The mast is the upright plate on which a pipetting head slides. Datum: the pipetting axis; X right, Y back, Z up from the head's nominal underside.

- Behind: a carriage arm, 11 high, front face Y 47, centred Z 9.5; M4 threads at X −8.5 and 7. The mast must stand plumb on it.
- In front: a 9 mm rail, base at Y 41.5, X 7, with seven M3 at 20 pitch about Z 15.8.
- Front face also: M3 stops at X 15.8, Z −43.2 and 83.2; M2 switch screws at X −7.25 and 2.25, Z 88.35.
- Edges, M3 at Y 44.5: foot Z −64, X 9.5 and 17.5; top Z 100, X −7.5 and 11.5; left X −21.5, Z −30; right X 21.5, Z 9.5.
- Rear cable clip: M3 at X 16.5, Z 91.
- Left, above Z 18: the head's cable, 3 thick, passes from back to front at about X −16, and rises and falls with the head.
- Fitting tips pushes up 80 N on the axis.
- 200 a year.

Plumbness comes first, because any lean here shows at the tips. I mill a groove 0.5 mm deep across the back, 11.03 mm high, which drops over the 11 mm arm and squares the mast before the screws are tight.

The plate is 6061-T6, 6 mm thick: 5.5 mm between arm and rail, plus the groove. Six millimetres also leaves room for M3 threads in its edges. It is anodised with masked faces.

The 80 N acts 44.5 mm ahead of the plate's middle and bends it with 3.6 N m. The weakest section is at the arm's two screws, where about 25 mm of width is left at 5.5 mm thickness. The stress there is about 28 MPa, far below yield.

Those M4 screws are countersunk from the front, because the rail lies over one of them. Rail and stop threads go right through, which is simple to tap. Above Z 18 the plate narrows on the left, to X −12, to let the head's cable by.

The model, in OpenSCAD:

```openscad
// Mast.

$fn = 96;
eps = 0.01;

SIDES = [-1, 1];
PITCH = 0.5;  // of the M3 thread
CLEAR = 4.5;  // for M4
SEAT = 0.5;
RAIL_PITCH = 20;
X_SLIDER_H = 13;
Z_SLIDER_L = 39.9;
SWITCH_TIP = [-2.5, 8.9];
SWITCH_HOLES = 9.5;
SWITCH_TRAVEL = 1;
Z_RANGE = [-60, 21];
BEAM_Z = 330;
BEAM_FLOOR = 5;
CARRIAGE_X = [-14.5, 21.5];
CARRIAGE_H = 45;
ARM_H = 11;
CARRIAGE_Z = BEAM_Z + BEAM_FLOOR + X_SLIDER_H;
HEAD_Z = 378;
MAST_Y = [41.5, 47.5];
MAST_Z = [-64, 100];
Z_RAIL_X = 7;
Z_RAIL_Z = 15.8;
Z_RAIL_L = 130;
Z_SLIDER_Z = 39.5;
Z_SCREW = [-8.5, 33.5];
Z_ENDS = [for (i = [0, 1]) Z_SLIDER_Z + Z_RANGE[i] + SIDES[i] * Z_SLIDER_L / 2];
ARM_Z = CARRIAGE_Z + CARRIAGE_H - ARM_H / 2 - HEAD_Z;

w = CARRIAGE_X[1];
t = MAST_Y[1] - MAST_Y[0];
mid = (MAST_Y[0] + MAST_Y[1]) / 2;
neck = -12;
shoulder = ARM_Z + ARM_H / 2 + 3;

// Holes as [x, z] on the front face
RAIL_N = floor((Z_RAIL_L - 10) / RAIL_PITCH) + 1;
RAIL_HOLES = [for (i = [0 : RAIL_N - 1]) [Z_RAIL_X, Z_RAIL_Z + (i - (RAIL_N - 1) / 2) * RAIL_PITCH]];
Z_STOPS = [for (i = [0, 1]) [15.8, Z_ENDS[i] + SIDES[i] * 2.75]];
LEAD_CLIP = [16.5, 91];
SWITCH_SCREWS = [for (s = SIDES) [SWITCH_TIP[0] + s * SWITCH_HOLES / 2, Z_ENDS[1] - SWITCH_TRAVEL + SWITCH_TIP[1]]];
MAST_CARRIAGE = [for (x = [Z_SCREW[0], Z_RAIL_X]) [x, ARM_Z]];


function arc(c, r, from, to, n = 24) =
    [for (i = [0 : n]) let (a = from + (to - from) * i / n) c + r * [cos(a), sin(a)]];

// Places the children on the front face, with their z out of it.
module front(places) {
    for (p = places)
        translate([p[0], MAST_Y[0], p[1]]) rotate([90, 0, 0]) children();
}

// A hole from the origin down.
module drill(d, depth) {
    translate([0, 0, -depth]) cylinder(d = d, h = depth + eps);
}

// A blind M3 thread, with the tap drill's run-on.
module tap(depth) {
    drill(3, depth);
    drill(3 - PITCH, depth + 2 * PITCH);
}

// A hole with a countersink of 90 degrees.
module sink(mouth, d, depth) {
    drill(d, depth);
    translate([0, 0, -(mouth - d) / 2])
        cylinder(r1 = d / 2, r2 = mouth / 2 + eps, h = (mouth - d) / 2 + eps);
}

module outline() {
    polygon(concat(
        [[-w, MAST_Z[0]], [w, MAST_Z[0]]],
        arc([w - 5, MAST_Z[1] - 5], 5, 0, 90),
        arc([neck + 2, MAST_Z[1] - 2], 2, 90, 180),
        arc([neck - 3.5, shoulder + 3.5], 3.5, 0, -90),
        arc([-w + 2, shoulder - 2], 2, 90, 180)
    ));
}

difference() {
    translate([0, MAST_Y[1], 0]) rotate([90, 0, 0]) linear_extrude(t) outline();

    front(concat(RAIL_HOLES, Z_STOPS, [LEAD_CLIP])) drill(3, t + eps);
    front(SWITCH_SCREWS) drill(2, t + eps);

    // keys the mast plumb on the carriage's arm
    translate([-w - eps, MAST_Y[1] - SEAT, ARM_Z - (ARM_H + 0.03) / 2])
        cube([2 * (w + eps), SEAT + eps, ARM_H + 0.03]);
    front(MAST_CARRIAGE) sink(2.24 * 4, CLEAR, t + eps);

    // foot
    for (x = [9.5, 17.5])
        translate([x, mid, MAST_Z[0]]) rotate([180, 0, 0]) tap(7);
    // top
    for (x = [-7.5, 11.5])
        translate([x, mid, MAST_Z[1]]) tap(7);
    // lead clip
    translate([-w, mid, -30]) rotate([0, -90, 0]) tap(7);
    // brace
    translate([w, mid, ARM_Z]) rotate([0, 90, 0]) tap(6);
}
```
